Inside the sliding weight of a metronome, a spring has to press on the pendulum rod with about 2 N and click into shallow detents, so that the weight stays where a finger leaves it. It sits on a flat seat 0.15 mm behind the rod's back, in a recess 10.4 × 4.9 mm, over two 1.5 mm pegs 5.4 mm apart, whose ends are then spun over to hold it. The weight's channel is 3.2 mm wide. The detents, 0.5 mm wide, 2.5 mm long and 0.1 mm deep, are met 8.4 mm above the line of the pegs. Lugs on the rod, 0.4 mm high, end the travel: they must meet the spring 8.5 mm above that line and 2.25 mm below it. Behind the seat 5 mm is free. It is moved several times a day, and 50,000 are made a year.

I need a soft spring in a few millimetres, so it is a tongue blanked in one with its mounting bar from 0.2 mm stainless 301 spring strip.

The bar is 10 × 4.5 mm and sits on the pegs through 1.6 mm holes; its lower edge meets the lower lug. The tongue is 2.2 mm wide, which passes the channel, and ends 8.5 mm above the pegs, where it meets the upper lug.

The last 1.5 mm is bent 30 degrees toward the rod and forms the edge that clicks. The bend's inner radius is 0.8 mm, four thicknesses, so the strip doesn't crack.

The rod pushes the tongue back by 0.6 mm. Over the 6.15 mm outside the bar that gives 190,000 × 2.2 × 0.2³ × 0.6/(4 × 6.15³) = 2.2 N, at about 900 MPa, which hard spring strip springs back from.

The model, in CadQuery:

```python
"""Leaf spring, drawn as fitted, with its tongue pushed back by the rod.

It is made with the tongue flat in line with the bar, up to the 30 degree bend at the tip.
"""

from math import cos, radians, sin
import cadquery as cq

CORNER_R = 0.5
PLAY = 0.1
WEIGHT_T = 4
LEAF_T, LEAF_W, LEAF_BAR_H, LEAF_BAR_R = 0.2, 10, 4.5, 2
LEAF_GAP = 0.15
LEAF_R = 4 * LEAF_T
LEAF_PEG_D, LEAF_PEG_PITCH = 1.5, 5.4
TONGUE_W, TONGUE_L, TONGUE_ROOT = 2.2, 8.5, 3  # from the middle of the bar
TIP_L, TIP_ANGLE = 1.5, 30  # the rod lifts the tongue's bent tip by 0.6, so that it presses with 2 N


def polar(radius, angle):
    return cq.Vector(0, radius * cos(radians(angle)), radius * sin(radians(angle)))


def leaf_blank(length=TONGUE_L):
    height = 2 * WEIGHT_T
    tongue = cq.Workplane("XY").box(TONGUE_W, length, height, centered=(True, False, True))
    return (
        cq.Workplane("XY")
        .box(LEAF_W, LEAF_BAR_H, height)
        .edges("|Z")
        .fillet(LEAF_BAR_R)
        .union(tongue)
        .edges("|Z")
        .edges(cq.selectors.BoxSelector((-TONGUE_W, 0, -1), (TONGUE_W, length + 1, 1)))
        .fillet(CORNER_R)
        .faces(">Z")
        .workplane(origin=(0, 0, 0))
        .rarray(LEAF_PEG_PITCH, 1, 2, 1)
        .hole(LEAF_PEG_D + PLAY)
    )


def leaf_path():
    """The middle of the strip, seen from the side: bar, lifted tongue and bent tip."""
    mid = LEAF_T / 2
    tip = cq.Vector(0, TONGUE_L, LEAF_GAP) - polar(mid, 90 - TIP_ANGLE)
    points = [
        cq.Vector(0, -LEAF_BAR_H / 2, -mid),
        cq.Vector(0, TONGUE_ROOT, -mid),
        tip - polar(TIP_L, TIP_ANGLE),
        tip,
    ]
    return cq.Wire.makePolygon(points).fillet(LEAF_R + mid)


leaf = (
    cq.Workplane("XZ", origin=(0, -LEAF_BAR_H / 2, -LEAF_T / 2))
    .rect(2 * LEAF_W, LEAF_T)
    .sweep(leaf_path())
    .intersect(leaf_blank())
)

result = leaf
```
